- The fixed core of a direct-drive propeller motor: it holds the wound stator and the shaft's bearings on a pod.
- Heights are from the pod's mounting face. There: a 48 mm locating bore, 4 deep; four M6 threads on a 68 mm circle at 45°, 135°, 225° and 315°; a 16 mm cable hole on that circle at 180°.
- Stator: bore 88, stack from 33 to 63, bonded. A 6 mm round key sits at radius 45, at 45°, from height 43 up. The coils hang 3 below the stack, from 97 mm diameter outward.
- Two 6004 bearings (42 x 12), with feet at 0 and 48. The shaft's 26 mm head turns below the lower one.
- Over the bearings the rotating bell's underside is at 65; its rim, 135 mm inside, hangs round the stator down to 29.
- Torque 50 N m; thrust 700 N, away from the pod or towards it. The air gap is only 0.6 mm.
- Outdoors; 800 a year.

A 0.6 mm air gap decides the process. Bearing bore and stator seat are turned in one chucking, so they share an axis; the spigot follows, then the holes are milled. 6061 is light, carries the coils' heat away and is anodised against the weather.

The bearing seat is 41.98 mm, tight because aluminium grows more than steel when hot; the carrier is warmed for assembly. A ledge under the lower ring and a circlip groove above the upper one take the 700 N either way.

The stator sits on an 87.95 mm seat against a shoulder at height 33. Below it the neck tapers from 100 to 93 mm to clear the coils. A 6.2 mm groove takes the key.

Four M6 screws sit deep in 11 mm counterbores, 18 mm above the pod. Each holds 50 / (4 x 0.034) = 370 N of the torque. Six 15 mm holes lighten the body, and one of 16 passes the leads.

The part in CadQuery (millimetres):

```python
"""Stator carrier. The pod's mounting face lies at z = 48, so z is the height above it plus 48."""

import math
import cadquery as cq

BLOCK_H = 96
DECK_Z, NECK_D, NECK_TOP = BLOCK_H / 2, 100, 81
SPIGOT_D, SPIGOT_H, TOWER_D, TOWER_TOP, CARRIER_TOP = 48, 3, 52, 112, 105
BOLT_CIRCLE, BOLT_SEAT, VENT_D = 68, 66, 15
CARRIER_BOLTS, CARRIER_VENTS = [45 + 90 * k for k in range(4)], [side * a for side in (1, -1) for a in (15, 75, 105)]
LEAD_HOLE, LEAD_ANGLE = 16, 180  # the phase leads come down here into the pod
BEARING_D = 42
BEARING_W = 12
BEARING_ZS = (48, 96)
BEARING_SEAT = BEARING_D - 0.02  # N7, since aluminium grows more than the rings; the carrier is warmed to take them
CIRCLIP_GROOVE = (44.5, 1.85)
STATOR_BORE = 88
KEY_D, KEY_ANGLE = 6, 45  # the stator's nose in a groove of the carrier
BELL_FOOT = 77


def polar(radius, angle):
    return radius * math.cos(math.radians(angle)), radius * math.sin(math.radians(angle))


def turned(profile):
    """A piece turned from (diameter, z) corners."""
    return cq.Workplane("XZ").polyline([(d / 2, z) for d, z in profile]).close().revolve(360, (0, 0), (0, 1))


def carrier_profile():
    foot, groove = DECK_Z - SPIGOT_H, BEARING_ZS[1] + BEARING_W
    outside = [(SPIGOT_D - 1.05, foot), (SPIGOT_D - 0.05, foot + 0.5), (SPIGOT_D - 0.05, DECK_Z), (NECK_D, DECK_Z), (NECK_D, BELL_FOOT - 3), (STATOR_BORE + 5, BELL_FOOT + 0.5), (STATOR_BORE + 5, NECK_TOP),
               (STATOR_BORE - 0.05, NECK_TOP), (STATOR_BORE - 0.05, CARRIER_TOP - 1), (STATOR_BORE - 2.05, CARRIER_TOP), (TOWER_D, CARRIER_TOP), (TOWER_D, TOWER_TOP)]
    inside = [(BEARING_SEAT + 1, TOWER_TOP), (BEARING_SEAT, TOWER_TOP - 0.5), (BEARING_SEAT, groove + CIRCLIP_GROOVE[1]), (CIRCLIP_GROOVE[0], groove + CIRCLIP_GROOVE[1]), (CIRCLIP_GROOVE[0], groove), (BEARING_SEAT, groove),
              (BEARING_SEAT, BEARING_ZS[0]), (BEARING_D - 5, BEARING_ZS[0]), (BEARING_D - 5, foot)]
    return outside, inside


outside, inside = carrier_profile()
carrier = (
    turned(outside + inside)
    .copyWorkplane(cq.Workplane("XY", origin=(0, 0, CARRIER_TOP)))
    .pushPoints([polar(BOLT_CIRCLE / 2, a) for a in CARRIER_BOLTS])
    .cboreHole(6.6, 11, CARRIER_TOP - BOLT_SEAT)
    .pushPoints([polar(BOLT_CIRCLE / 2, a) for a in CARRIER_VENTS])
    .hole(VENT_D)  # they lighten it
    .pushPoints([polar(BOLT_CIRCLE / 2, LEAD_ANGLE)])
    .hole(LEAD_HOLE)
    .pushPoints([polar(STATOR_BORE / 2 + 1, KEY_ANGLE)])
    .circle((KEY_D + 0.2) / 2)
    .cutBlind(-15)
)

result = carrier
```
